The chassis carries every unit of a tracked pool cleaner in chlorinated water and sun; 20,000 are needed a year. In mm from the floor midway between the axles (x across, y rearward, z up), it takes four wheel bushings with keyed 16 bores at y ±125, z 51.5, seated at x ±130.5; 8 × 16 × 5 bearings at x ±100 to 105 for shafts at y 144.1, z 70.6 and y −146.4, z 35.1, the latter with a 72 brush; a 170 × 30 inlet at y −52, screwed on from below at x ±48, y −77 and −27; a motor block on z 17 at x ±40, y 18 and 144; a battery above z 98 behind y 114, with tabs screwed on at x ±57, y 168, z 88; side covers at x ±114, y ±59, z 56; a backstop at x −100 to −128, y 54, z 80; a rear drain, screwed on at x ±36, y 168, z 56; and the top, a shell with a handle, seated at z 155 and 168 with its screws at x ±85, y −110 and 48. A top screw pulls with up to 125 N, each track pulls its axles together with up to 120 N at x ±123, and the tracks begin at x ±103.

Everything hangs on this piece, so I make it one ASA injection moulding: a tub with 3 mm walls, 200 mm wide, which leaves 3 mm to each track. The core forms the inside. Two side slides form stubs and bearing seats, and a rear slide the drain.

Each axle stub is a screw boss with four ribs, 18 mm across, which also key the bushing. A gusset 72 mm long and 8 mm high spreads the track's pull into the wall. Just beyond it, 120 N at 15 mm gives 1,800 N mm, about 11 MPa from the track alone.

Four hollow pillars grow out of the side walls up to the top's screws, which go in from below. Notches at their tops let the air out. A wall arches behind and over the brush to keep it outside the tub. Stops on the floor behind the rear motor feet set the gear mesh, and cross ribs 6 mm high stiffen the floor.

The part in CadQuery (millimetres):

```python
"""Chassis."""

import math
import cadquery as cq

X, Y, Z = cq.Vector(1, 0, 0), cq.Vector(0, 1, 0), cq.Vector(0, 0, 1)
SIDES = (-1, 1)
DRAFT, RIB_DRAFT = 1.0, 0.6
WALL, SKIN = 3.0, 2.5  # loaded housings; covers
BIG, MID, SMALL = 4.2, 3.5, 2.9
PILOT = {BIG: 3.3, MID: 2.75, SMALL: 2.3}
CLEAR = {BIG: 4.6, MID: 3.9, SMALL: 3.3}
BOSS = {BIG: 9.0, MID: 7.5, SMALL: 6.4}
WHEELBASE, AXLE_Z = 250.0, 51.5
AXLE_Y = WHEELBASE / 2
STUB_D = 18.0
STUB_LONG = 30.5
STUB_RIB = 2.4
GUSSET_R, GUSSET_HIGH = 36.0, 8.0  # a gusset at each stub's foot takes the track's pull into the wall
SIDE_FACE = 143.0
SIDE_SCREW_Y = 59.0
SIDE_SCREW_Z = 56.0
SIDE_WELL = 29.0
MODULE = 1.5
PINION_TEETH = 12
RING_TEETH = 48
PINION_OFF = MODULE * (RING_TEETH - PINION_TEETH) / 2
SHAFT_ANGLE = 45.0
BRUSH_ANGLE = 217.5


def pinion_at(axle_y, degrees):
    """The place of a pinion's axis, at an angle about its axle."""
    a = math.radians(degrees)
    return cq.Vector(0, axle_y + PINION_OFF * math.cos(a), AXLE_Z + PINION_OFF * math.sin(a))


SHAFT_AT = pinion_at(AXLE_Y, SHAFT_ANGLE)
BRUSH_AT = pinion_at(-AXLE_Y, BRUSH_ANGLE)
BEARING_D, BEARING_RACE, BEARING_W, SHAFT_HOLE = 16.0, 10.6, 5.0, 8.8  # 688-2RS, behind a narrow gap in the wall
BACKSTOP_AT, BACKSTOP_PEG, BACKSTOP_PEG_BORE = cq.Vector(0, 54.0, 80.0), 10.0, 5.4
BACKSTOP_X = (106.3, 113.8, 128.3)  # the inner edge of its arm and link, the link's outer edge, and the arm's
HALF, FLOOR_Z, NOSE_Y, TAIL_Y, SEAM_Z = 100.0, 14.0, -163.0, 171.0, 123.0
BAY_Y, BAY_Z, RECESS_X, RECESS_Y, SEAM_GAP = -98.0, 80.0, 70.0, 158.0, 0.15
POSTS = [(85.0, -110.0, 157.5), (85.0, 48.0, 170.5)]  # x, y and the underside of the handle's lug
POST_D = 16.0
MOUTH = (170.0, 30.0)
INLET_Y = -52.0
INLET_SCREWS = [(s * 48.0, INLET_Y + t * 25.0) for s in SIDES for t in SIDES]
DRAIN_SLOTS, DRAIN_PITCH, DRAIN_Z, DRAIN_SCREW, DRAIN_DEEP = 8, 11.0, (24.0, 44.0), (36.0, 56.0), 10.0
FLANK, REAR_END = (108.6, 6.0, 750.0), (141.0, 400.0, 40.0)
SHELL_PLAN = (FLANK, (-134.5, 400.0, 28.0), REAR_END)
APRON_PLAN = ((112.0, 6.0, 1050.0), (-172.0, 560.0, 7.0), (88.0, 3000.0, 7.0))
HOOD_EDGE, TAIL_CUT = [(-176.0, 103.0), (-128.0, SEAM_Z)], (95.0, 111.0)
BOX_Y = (30.0, 132.0)
BOX_MID, BOX_PITCH = sum(BOX_Y) / 2, 40.0
BOX_FEET = [(s * BOX_PITCH, y) for s in SIDES for y in (BOX_Y[0] - 12, BOX_Y[1] + 12)]
CASE_Y = (114.0, 171.0)
CASE_Z = (98.0, 181.5)
CASE_TAB = (57.0, 88.0)


def tan(degrees):
    return math.tan(math.radians(degrees))


def group(shapes):
    """Several shapes on one workplane, to be joined or cut together."""
    return cq.Workplane().add(list(shapes))


def peg(d, at, way, long, draft=RIB_DRAFT):
    """A round boss, or the pin of a hole: d across at its root, narrowing along its way."""
    at = cq.Vector(at)
    if draft:
        return cq.Solid.makeCone(d / 2, d / 2 - long * tan(draft), long, at, way)
    return cq.Solid.makeCylinder(d / 2, long, at, way)


def pilot(size, at, way, deep):
    """The cored hole in which a screw forms its thread."""
    return peg(PILOT[size] + 0.1, at, way, deep, 0.55)


def block(x, y, z, way=Z, draft=RIB_DRAFT, r=0.0):
    """A rib, pad or pocket between the limits x, y and z: full size at its root, narrowing along its way (y or z)."""
    size = cq.Vector(*(abs(b - a) for a, b in (x, y, z)))
    middle = cq.Vector(*(sum(limits) / 2 for limits in (x, y, z)))
    long = abs(size.dot(way))
    root = cq.Plane(origin=middle - way * (long / 2), xDir=X, normal=way)
    outline = cq.Sketch().rect(size.x, abs(size.dot(root.yDir)))
    if r:
        outline = outline.vertices().fillet(r)
    return cq.Workplane(root).placeSketch(outline).extrude(long, taper=draft).val()


def about(middle, half):
    return middle - half, middle + half


def across(points, half=200.0):
    """A side profile in y and z, drawn right across the robot."""
    return cq.Workplane("YZ").polyline(points).close().extrude(half, both=True)


def plan(shape, grow=0.0):
    """The points of an outline of four large arcs and four corner arcs, offset by grow."""
    (apex, apex_y, flank_r), front, rear = shape
    flank, halves = cq.Vector(apex - flank_r, apex_y, 0), []
    for sign, (end_y, end_r, corner_r) in zip(SIDES, (front, rear)):
        end = cq.Vector(0, end_y - sign * end_r, 0)
        a, b, d = flank_r - corner_r, end_r - corner_r, (end - flank).Length
        heading = math.atan2(end.y - flank.y, end.x - flank.x) + sign * math.acos((a * a + d * d - b * b) / (2 * a * d))
        corner = flank + cq.Vector(math.cos(heading), math.sin(heading), 0) * a
        out_end, out_flank = (corner - end).normalized(), (corner - flank).normalized()
        outs = (out_end, (out_end + out_flank).normalized(), out_flank)
        halves.append([cq.Vector(0, end_y + sign * grow, 0), *(corner + out * (corner_r + grow) for out in outs)])
    right = [*halves[0][1:], cq.Vector(apex + grow, apex_y, 0), *halves[1][:0:-1]]
    return [*right, halves[1][0], *(cq.Vector(-p.x, p.y, 0) for p in right[::-1]), halves[0][0], right[0]]


def upright(shape, grow, z0, z1):
    """A plan drawn from z0 to z1."""
    points = plan(shape, grow)
    outline = cq.Workplane("XY", origin=(0, 0, z0)).moveTo(points[0].x, points[0].y)
    for k in range(1, 16, 2):
        outline = outline.threePointArc(points[k], points[k + 1])
    return outline.close().extrude(z1 - z0)


def stub_ribs(grow, long):
    """The four ribs of an axle stub, which key its bushing."""
    return [block(about(0, a + grow), about(0, b + grow), (0, long)) for a, b in ((STUB_D / 2, STUB_RIB / 2 + 0.2), (STUB_RIB / 2 + 0.2, STUB_D / 2))]


def between_walls(low, high, z):
    """The room between the side walls, whose half width runs from low to high over the heights z."""
    return cq.Workplane("XZ").polyline([(-low, z[0]), (low, z[0]), (high, z[1]), (-high, z[1])]).close().extrude(250, both=True)


def brush_bay(inset):
    """The wall behind and over the brush, from the floor to the nose, moved into the tub by inset."""
    return [(BAY_Y + 0.9 + inset, FLOOR_Z + inset), (BAY_Y + inset, BAY_Z - 4 + inset * 0.4), (BAY_Y - 4 + inset * 0.4, BAY_Z + inset),
            (-128 + inset * 0.3, BAY_Z + inset), (NOSE_Y + inset, 100 + inset * 0.55)]


def rear_recess(grow):
    return block(about(0, RECESS_X + grow), (RECESS_Y - grow, TAIL_Y + 20), (0, 150), -Y, DRAFT)


def post(at, side, inset):
    """A hollow pillar that grows out of the side wall, up to the shell; its screw goes in from underneath."""
    x, y, z = at
    top, foot = z - SKIN - inset, BAY_Z if y < 0 else FLOOR_Z
    d = POST_D - 1.7 * inset
    neck = block((side * x, side * (HALF - 1 - 0.8 * inset)), about(y, d / 2 + (top - foot) * tan(RIB_DRAFT) - 0.3), (foot, SEAM_Z - 4 - inset))
    pillar = peg(d, (side * x, y, top), -Z, top - foot, -RIB_DRAFT)
    return cq.Workplane(obj=pillar).union(group([neck])).val()


def post_vent(at, side):
    """A notch in the top of a pillar, through which its air leaves."""
    x, y, z = at
    return block(about(side * x, 1), (y + 4.6, y + POST_D), (z - SKIN - WALL - 1.5, z - SKIN), -Z)


def tub(inset):
    """The inside of the chassis."""
    return (
        across([*brush_bay(inset), (NOSE_Y + inset - 0.7, 150), (TAIL_Y - inset + 0.5, 150), (TAIL_Y - inset - 0.8, 28 + inset * 0.4), (TAIL_Y - 14 - inset * 0.4, FLOOR_Z + inset)])
        .intersect(between_walls(HALF - inset - 0.7, HALF - inset + 0.7, (FLOOR_Z, 150)))
        .cut(group([block(about(0, RECESS_X + inset), (RECESS_Y - inset - 0.9, TAIL_Y + 20), (0, 152), Z, RIB_DRAFT)]))
        .cut(group(post(at, s, WALL - inset) for at in POSTS for s in SIDES))
    )


def chassis_top(drop=0.0):
    """The top edge of the side walls: under the shell, then an ear beside the battery."""
    (y0, z0), (y1, z1) = HOOD_EDGE
    nose = z0 + (NOSE_Y - y0) * (z1 - z0) / (y1 - y0)
    edge = [(NOSE_Y, nose), HOOD_EDGE[1], (TAIL_CUT[0] + 0.6, SEAM_Z), (TAIL_CUT[0] + 5, 137), (116, 136), (150, 106), (TAIL_Y, CASE_Z[0] + 2)]
    return [(y, z - SEAM_GAP - drop) for y, z in edge]


def at_side(side, places, shapes):
    """The shapes at each place on the side wall, with their z pointing out to that side."""
    spots = [cq.Location(cq.Plane(origin=at + X * (side * HALF), xDir=Y, normal=X * side)) for at in places]
    return group(shape.moved(spot) for spot in spots for shape in shapes)


AXLES = [cq.Vector(0, t * AXLE_Y, AXLE_Z) for t in SIDES]
SIDE_SCREWS = [cq.Vector(0, t * SIDE_SCREW_Y, SIDE_SCREW_Z) for t in SIDES]
DRAIN_XS = [(k - (DRAIN_SLOTS - 1) / 2) * DRAIN_PITCH for k in range(DRAIN_SLOTS)]
REAR_BOSSES = [(s * x, z, long) for s in SIDES for (x, z), long in ((DRAIN_SCREW, DRAIN_DEEP), (CASE_TAB, CASE_Y[1] - WALL - RECESS_Y))]


def drain_slots():
    return [block(about(x, 4), (RECESS_Y - 5, RECESS_Y), DRAIN_Z, -Y, DRAFT, 2) for x in DRAIN_XS]


def make_chassis():
    floor = FLOOR_Z + WALL
    body = across([*chassis_top(), (TAIL_Y, 28), (TAIL_Y - 14, FLOOR_Z), (NOSE_Y + 16, FLOOR_Z), (NOSE_Y + 6, FLOOR_Z + 5), (NOSE_Y + 1.2, FLOOR_Z + 14)], half=HALF)
    lip = (  # closes the gap under the shell's ledge
        cq.Workplane("XZ", origin=(0, HOOD_EDGE[1][0], 0))
        .polyline([(-HALF, SEAM_Z - 3.1), (HALF, SEAM_Z - 3.1), (115, SEAM_Z - 2.7), (115, SEAM_Z - SEAM_GAP), (-115, SEAM_Z - SEAM_GAP), (-115, SEAM_Z - 2.7)])
        .close()
        .extrude(HOOD_EDGE[1][0] - TAIL_CUT[0])
        .intersect(upright(APRON_PLAN, -1, 110, 130).union(upright(SHELL_PLAN, 0.3, 110, 130)))
    )
    body = body.union(lip).cut(tub(WALL))
    body = body.union(group(post(at, s, 0) for at in POSTS for s in SIDES))
    bay = across([*brush_bay(0), (NOSE_Y - 9, 100), (NOSE_Y - 9, 0), (BAY_Y + 1.1, 0)])
    body = body.cut(bay.intersect(between_walls(HALF - 2.4, HALF - 3.5, (0, 104))))
    body = body.cut(group([rear_recess(0)]))
    body = body.cut(group([block(about(0, HALF - 2.6), (CASE_Y[0], TAIL_Y + 5), (CASE_Z[0], 150), -Z)]))  # the battery sits in here
    body = body.cut(group(post(at, s, WALL) for at in POSTS for s in SIDES))
    body = body.cut(group([peg(CLEAR[BIG], (s * x, y, z - 8), Z, 8, 0) for x, y, z in POSTS for s in SIDES] + [post_vent(at, s) for at in POSTS for s in SIDES]))

    # floor: window and bosses for the inlet, holes for the motor block and the stop that sets its gears' mesh, ribs, ledges for the battery
    body = body.cut(group([block(about(0, MOUTH[0] / 2 + 3), about(INLET_Y, MOUTH[1] / 2 + 3), (FLOOR_Z, floor), Z, 0, 6)]))
    body = body.union(group([peg(BOSS[MID] + 0.2, (*at, floor), Z, 9) for at in INLET_SCREWS] + [block(about(x, 6), (y + 3.85, y + 6.2), (floor, floor + 3)) for x, y in BOX_FEET if y > BOX_MID]))
    body = body.cut(group([pilot(MID, (*at, FLOOR_Z), Z, 12) for at in INLET_SCREWS] + [peg(CLEAR[MID], (*at, FLOOR_Z), Z, WALL, 0) for at in BOX_FEET]))
    body = body.union(group(block(about(0, HALF - 2), about(y, 1), (floor, floor + 6)) for y in (-14, 0, 100)))
    body = body.union(group(block((s * 90, s * (HALF - 1.5)), about(CASE_Y[0] + 5, 1.6), (floor, CASE_Z[0] + 0.5)) for s in SIDES))

    # rear: drain slots and bosses
    body = body.cut(group(drain_slots()))
    body = body.union(group(peg(BOSS[MID] + 0.2, (x, RECESS_Y, z), Y, long) for x, z, long in REAR_BOSSES))
    body = body.cut(group(pilot(MID, (x, RECESS_Y + long, z), -Y, 11.5) for x, z, long in REAR_BOSSES))

    # sides: the backstop's peg, axle stubs, bearing seats and the side covers' bosses
    body = body.union(group([peg(BACKSTOP_PEG, BACKSTOP_AT - X * HALF, -X, BACKSTOP_X[2] - HALF)]))
    body = body.cut(group([peg(BACKSTOP_PEG_BORE, BACKSTOP_AT - X * BACKSTOP_X[2], X, BACKSTOP_X[2] - HALF)]))
    stub = [peg(BOSS[BIG] + 0.4, (0, 0, 0), Z, STUB_LONG), *stub_ribs(0, STUB_LONG), block(about(0, GUSSET_R), about(0, STUB_RIB / 2 + 0.2), (0, GUSSET_HIGH))]
    seat = [peg(BEARING_D - 0.09, (0, 0, 0), Z, BEARING_W, 0), peg(BEARING_RACE + 2, (0, 0, 0), -Z, 0.8, 0), peg(SHAFT_HOLE, (0, 0, 0), -Z, 4, 0)]
    boss_long = SIDE_FACE - SIDE_WELL - HALF
    for s in SIDES:
        body = body.union(at_side(s, AXLES, stub))
        body = body.cut(at_side(s, AXLES, [pilot(BIG, (0, 0, STUB_LONG), -Z, STUB_LONG + 1)]))
        bearings = (SHAFT_AT, BRUSH_AT)
        body = body.union(at_side(s, bearings, [peg(BEARING_D + 5, (0, 0, 0), Z, BEARING_W)]))
        body = body.cut(at_side(s, bearings, seat))
        body = body.cut(at_side(s, bearings, [peg(BEARING_D + 1, (0, 0, BEARING_W), -Z, 0.6, 45)]))
        body = body.union(at_side(s, SIDE_SCREWS, [peg(BOSS[MID] + 1, (0, 0, 0), Z, boss_long)]))
        body = body.cut(at_side(s, SIDE_SCREWS, [pilot(MID, (0, 0, boss_long), -Z, boss_long + 1)]))
    return body


result = make_chassis()
```
